Four quadcopter arms are clamped between a lower plate and this one, which is also the floor of the electronics bay. Renters change arms often, so its threads see many cycles.

Datum: stack centre, -y toward the nose, mm. Screws from below end here: M2 at (±22.5, -20.2) and (±22.5, 24.2). M3 screws at (±10, ±10) engage here and run on up to the flight boards. One M2 screw comes from above at (0, -24). Standoffs stand on top at (±16.5, -46.5) and (±12, -26.2), screwed M2 from below. Two upright side plates, 2 thick with inner faces 22.8 apart, each drop a tab 5 long into this piece at y = -43.5. They pass down in front of it from y = -50.7.

Both faces must stay flush. A knock at a rear motor lifts the plate with 223 N, 5.1 outboard of the M2 screw. Yearly need: 1,000.

Threads cut in thin aluminium would wear with each arm change. I mill the plate from 2 mm 7075-T6 and give it seats for nine flanged steel press nuts, five M2 and four M3. Each seat is 0.6 mm deep, so the flange lies flush. It is cut on the face away from the screw's head, so tightening pulls the nut in: eight seats on top, and one below for the screw that comes from above.

The lobe round a rear outer screw is 11 mm wide. Less the 4.3 mm seat, it sees 223 x 5.1 / (6.7 x 2²/6) = 255 MPa, half of yield.

The tab slots are 2.2 x 5.2 mm. A cutter can't leave square corners, so each is cleared with a 1.2 mm drill. The nose stops at y = -50.5, just behind the side plates' drop. It has two pockets from below, 1.2 mm deep, to save mass between the standoffs. A 9.5 mm hole opens the centre.

The model, in build123d:

```python
"""Middle plate."""

import math
from build123d import *

MIDDLE_T = 2
SIDE_T = 2
LOW_POCKET = 1.2
POCKET_R = 1.6
M2_HOLE = 2.1
M2 = 2
M3 = 3
RELIEF_D, RELIEF_IN = 1.2, 0.3  # drilled corners of the tab slots
MOTOR_X, MOTOR_FRONT_Y, MOTOR_BASE = 88, -37.7, 140
FRONT_ARM = (MOTOR_X, MOTOR_FRONT_Y, -15)  # motor centre, sweep
REAR_ARM = (MOTOR_X, MOTOR_FRONT_Y + MOTOR_BASE, 50)
SHANK_W = 9
ARM_SCREW_X = 22.5
STACK, STACK_OPENING = 20, 9.5
NOSE_POST = (16.5, -46.5)
FRONT_POST = (12, -26.2)
HOLDER_SCREW = (0, -24)
ARM_NUT, STACK_NUT = (M2, 3.2, 4.2), (M3, 4.2, 5.5)
NUT_FLANGE_T = 0.6
NUT_PLAY = 0.1
CAMERA_W = 19
SHIM_SQUEEZE = 0.1
SHIM_T = 2  # sponge between the camera and each side plate
CAGE_W = CAMERA_W + 2 * (SHIM_T - SHIM_SQUEEZE)
NOSE_Y = -50.5
TAB_L = 5
TAB_PLAY = 0.2
LOW_TAB_Y = -43.5


def flipped(corners):
    """The same corners on the other side of the centre line."""
    return [(-x, *rest) for x, *rest in reversed(corners)]


def whole(half):
    return half + flipped(half)


def pairs(*points):
    return [(side * x, y) for x, y in points for side in (1, -1)]


def square(pitch, y=0):
    return pairs((pitch / 2, y - pitch / 2), (pitch / 2, y + pitch / 2))


def on_arm(arm, x, aside=0):
    """The point at x on a line that runs beside the arm's centre line."""
    sweep = math.radians(arm[2])
    return x, arm[1] + (x - arm[0]) * math.tan(sweep) + aside / math.cos(sweep)


ARM_SCREWS = [on_arm(FRONT_ARM, ARM_SCREW_X), on_arm(REAR_ARM, ARM_SCREW_X)]
WAIST_X, WAIST_Y = 15.3, 5.6
FRONT_SHOULDER, REAR_SHOULDER = (23.5, -26.6, 1.5), (27.4, 20.2, 1.5)
LOBES = [FRONT_SHOULDER, (29, -22.5, 1), (*on_arm(FRONT_ARM, 26, SHANK_W / 2), 1.5), (*on_arm(FRONT_ARM, WAIST_X, SHANK_W / 2), 2),
         (WAIST_X, WAIST_Y, 3), REAR_SHOULDER, (27.5, 26.6, 1.5), (25.4, 28.6, 1.5), (19.9, 28.4, 1.5)]
NOSE = [(3.6, -46.2, 2), (8.5, NOSE_Y, 2), (17.7, NOSE_Y, 1.5), (19.3, -48.7, 1.5), (19.3, -40.2, 1.5), (15, -35.7, 2)]
MIDDLE_OUTLINE = whole([*NOSE, (15, -24.7, 2), *LOBES, (7.5, 13.6, 3)])
NOSE_POCKET = [(2, -41.6), (7.4, -41.6), (7.4, -36), (5.9, -34.3), (5.9, -28.4), (2, -28.4)]


def pockets(*plans):
    """Each plan with round corners, on both sides."""
    half = [[(x, y, POCKET_R) for x, y in plan] for plan in plans]
    return half + [flipped(plan) for plan in half]


def tab_slots(y):
    x0, x1 = (CAGE_W - TAB_PLAY) / 2, (CAGE_W + TAB_PLAY) / 2 + SIDE_T
    y0, y1 = y - (TAB_L + TAB_PLAY) / 2, y + (TAB_L + TAB_PLAY) / 2
    slot = [(x0, y0, 0), (x1, y0, 0), (x1, y1, 0), (x0, y1, 0)]
    return [slot, flipped(slot)]


def reliefs(*outlines):
    """Where the drill clears each sharp inside corner."""
    places = []
    for corners in outlines:
        for before, (x, y, radius), after in zip(corners[-1:] + corners, corners, corners[1:] + corners):
            if not radius:
                inward = sum(((Vector(*p[:2]) - Vector(x, y)).normalized() for p in (before, after)), Vector())
                places.append((x + RELIEF_IN * inward.X, y + RELIEF_IN * inward.Y))
    return places


def profile(corners, plane=Plane.XY):
    """A sketch of corners with their radii."""
    rounded = [corner for corner in corners if len(corner) > 2 and corner[2]]
    with BuildSketch(mode=Mode.PRIVATE) as sketch:
        with BuildLine():
            Polyline(*[corner[:2] for corner in corners], close=True)
        make_face()
        for radius in sorted({r for *_, r in rounded}):
            places = [(x, y) for x, y, r in rounded if r == radius]
            fillet([v for v in sketch.vertices() if any(math.dist((v.X, v.Y), place) < 0.01 for place in places)], radius)
    return plane * sketch.sketch


def profiles(plans, z=0):
    return [profile(plan, Plane.XY.offset(z)).face() for plan in plans]


def upward(corners, height, z=0, mode=Mode.ADD):
    """Extrudes a plan (x, y) from z."""
    return extrude(profile(corners, Plane.XY.offset(z)), height, dir=(0, 0, 1), mode=mode)


def drill(holes):
    """Through holes, as {diameter: places}."""
    for diameter, places in holes.items():
        with Locations(*places):
            Hole(diameter / 2)


MIDDLE_POCKETS, MIDDLE_SLOTS = pockets(NOSE_POCKET), tab_slots(LOW_TAB_Y)
MIDDLE_HOLES = {RELIEF_D: reliefs(*MIDDLE_SLOTS), M2_HOLE: pairs(NOSE_POST, FRONT_POST)}
NUT_SEATS = {ARM_NUT: pairs(*ARM_SCREWS), STACK_NUT: square(STACK)}

with BuildPart() as plate:
    upward(MIDDLE_OUTLINE, MIDDLE_T)
    extrude(profiles(MIDDLE_POCKETS), LOW_POCKET, dir=(0, 0, 1), mode=Mode.SUBTRACT)
    extrude(profiles(MIDDLE_SLOTS), MIDDLE_T, dir=(0, 0, 1), mode=Mode.SUBTRACT)
    drill(MIDDLE_HOLES)
    Hole(STACK_OPENING / 2)
    with Locations(Location((*HOLDER_SCREW, 0), (180, 0, 0))):
        CounterBoreHole(ARM_NUT[1] / 2, (ARM_NUT[2] + NUT_PLAY) / 2, NUT_FLANGE_T)
    for (_, body, flange), places in NUT_SEATS.items():
        with Locations(*[(x, y, MIDDLE_T) for x, y in places]):
            CounterBoreHole(body / 2, (flange + NUT_PLAY) / 2, NUT_FLANGE_T)

result = plate.part
```
